The fixed half of a drone's lift motor needs a base that holds a 100 mm stator with a 72 mm bore, 33 mm high and starting 11 mm above the mounting face, concentric with a 25 mm hollow shaft. The mount below is 62 mm wide and offers four M5 threads on a 36 mm square; a rotating bell 110 mm across runs round the stator with 0.5 mm of air gap, and its 45 mm hub and lower bearing sit inside the stator's bore from 19 mm height. Torque reaches 16 N m and thrust is 110 N in hover, rain and spray blow through the open windings, the motor may face up or down and is canted across the mount's width, to one side or the other, and 240,000 bases are needed a year.

With only 0.5 mm of air gap, the stator seat and shaft bore must share one axis. The base is die-cast in A380, its foot is faced, and then both fits are turned in a single chucking.

It is a 110 mm dish with a 3.5 mm floor. A thin cup rises into the stator's bore, with a shoulder at 11 mm. The stator is bonded on: 16 N m at 36 mm radius is 444 N over some 6,400 mm², or 0.07 MPa. The middle hub's 18.5 mm long bore is pressed onto the shaft, and its top face supports the lower bearing's inner ring.

Eight windows outside the cup let cooling air in and the phase leads out.

The cup would collect water round the lower bearing. Two 9 × 4.5 mm slots in its floor straddle the mount's edges, 31 mm from the middle, so water runs out past the mount.

The model, in build123d:

```python
"""Motor base."""

from collections import namedtuple
from functools import cache
from build123d import *

DRAFT = 1
ADD, CUT, COMMON = Mode.ADD, Mode.SUBTRACT, Mode.INTERSECT
Z = Vector(0, 0, 1)
SIDES = (1, -1)
PITCH = {3: 0.5, 4: 0.7, 5: 0.8, 6: 1, 8: 1.25}  # ISO 261
CLEARANCE = {3: 3.4, 4: 4.5, 5: 5.5, 6: 6.4, 8: 8.2}
Bore = namedtuple("Bore", "at along d depth kind", defaults=["drill"])  # kind: drill, ream, tap (blind) or tap through


def oblong(w, h, r=0, x=0, y=0):
    return [(x + i * w / 2, y + j * h / 2, r) for i, j in ((1, -1), (1, 1), (-1, 1), (-1, -1))]


def outline(corners):
    """A sketch through corners (x, y) or (x, y, radius)."""
    if sum(a[0] * b[1] - a[1] * b[0] for a, b in zip(corners, corners[1:] + corners[:1])) < 0:
        corners = corners[::-1]
    with BuildSketch() as sketch:
        Polygon(*[c[:2] for c in corners], align=None)
        for radius in sorted({c[2] for c in corners if c[2:] and c[2]}):
            fillet([sketch.vertices().sort_by_distance((*c[:2], 0))[0] for c in corners if c[2:] == (radius,)], radius)
    return sketch.sketch


def pad(corners, z0, z1, on=Plane.XY, taper=DRAFT, mode=ADD):
    """An extrusion that has its full size at z0 and narrows toward z1."""
    root = Plane((0, 0, z0), z_dir=Z * (z1 - z0))
    with BuildPart() as prism:
        extrude(Pos(0, 0, z0) * outline(corners), abs(z1 - z0), root.z_dir)
        if taper:
            draft(prism.faces().sort_by(Axis.Z)[1:-1], root, taper)
    add(on.location * prism.part, mode=mode)


def turned(corners, on=Plane.XY, mode=ADD):
    """A section (r, z) revolved about the plane's normal."""
    with BuildPart() as ring:
        revolve(Plane.XZ * outline(corners), Axis.Z)
    add(on.location * ring.part, mode=mode)


def drilled(bores):
    """Machined holes with the drill's point; a blind thread is drilled three pitches deeper at its core size."""
    for b in bores:
        r, section = b.d / 2, [(0, 0), (b.d / 2, 0), (b.d / 2, b.depth)]
        if b.kind == "tap":
            r -= PITCH[b.d] / 2
            section += [(r, b.depth), (r, b.depth + 3 * PITCH[b.d])]
        turned(section + [(0, section[-1][1] + 0.6 * r)], Plane(b.at, z_dir=b.along), CUT)


MOUNT_WIDE = 31
MOTOR_SCREWS = [(i * 18, j * 18) for i in SIDES for j in SIDES]
MOTOR_D = 110
STATOR_BORE = 72
STATOR_Z = 11
SHAFT_D = 25
BASE_FLOOR = 3.5
HUB_LOW = 19
LEAD_R = 44  # where the phase leads leave, on +y
DRAINS = [oblong(9, 4.5, 2, 0, s * MOUNT_WIDE) for s in SIDES]  # past the mount's edges, on the sides to which the rotor is canted
BASE_BORES = [Bore((x, y, BASE_FLOOR), -Z, CLEARANCE[5], 5) for x, y in MOTOR_SCREWS]


@cache
def motor_base_casting():
    r = STATOR_BORE / 2
    with BuildPart() as part:
        turned([(11.6, -0.5), (55.6, -0.5), (55.4, 5), (52.5, 5), (52.2, BASE_FLOOR), (r + 2, BASE_FLOOR, 1), (r + 1.8, STATOR_Z + 0.5), (r + 0.8, STATOR_Z + 0.5), (r + 0.3, 40), (r - 1.8, 40),
                (r - 2.6, BASE_FLOOR, 1.5), (16.5, BASE_FLOOR, 1.5), (16, 15), (14.2, 17), (14.1, HUB_LOW + 0.5), (12.1, HUB_LOW + 0.5)])
        with PolarLocations(0, 8):
            pad(oblong(22, 11, 3, 0, LEAD_R + 0.8), 5, -1, taper=3, mode=CUT)
        for drain in DRAINS:
            pad(drain, 5, -1, taper=3, mode=CUT)
    return part.part


r = STATOR_BORE / 2
with BuildPart() as part:
    add(motor_base_casting())
    turned([(SHAFT_D / 2 + 0.5, 0), (MOTOR_D / 2, 0), (MOTOR_D / 2, STATOR_Z), (r - 0.03, STATOR_Z), (r - 0.03, 39.5), (r - 1.03, 40.5), (20, 40.5), (20, HUB_LOW), (SHAFT_D / 2, HUB_LOW), (SHAFT_D / 2, 0.5)], mode=COMMON)
    drilled(BASE_BORES)

result = part.part
```
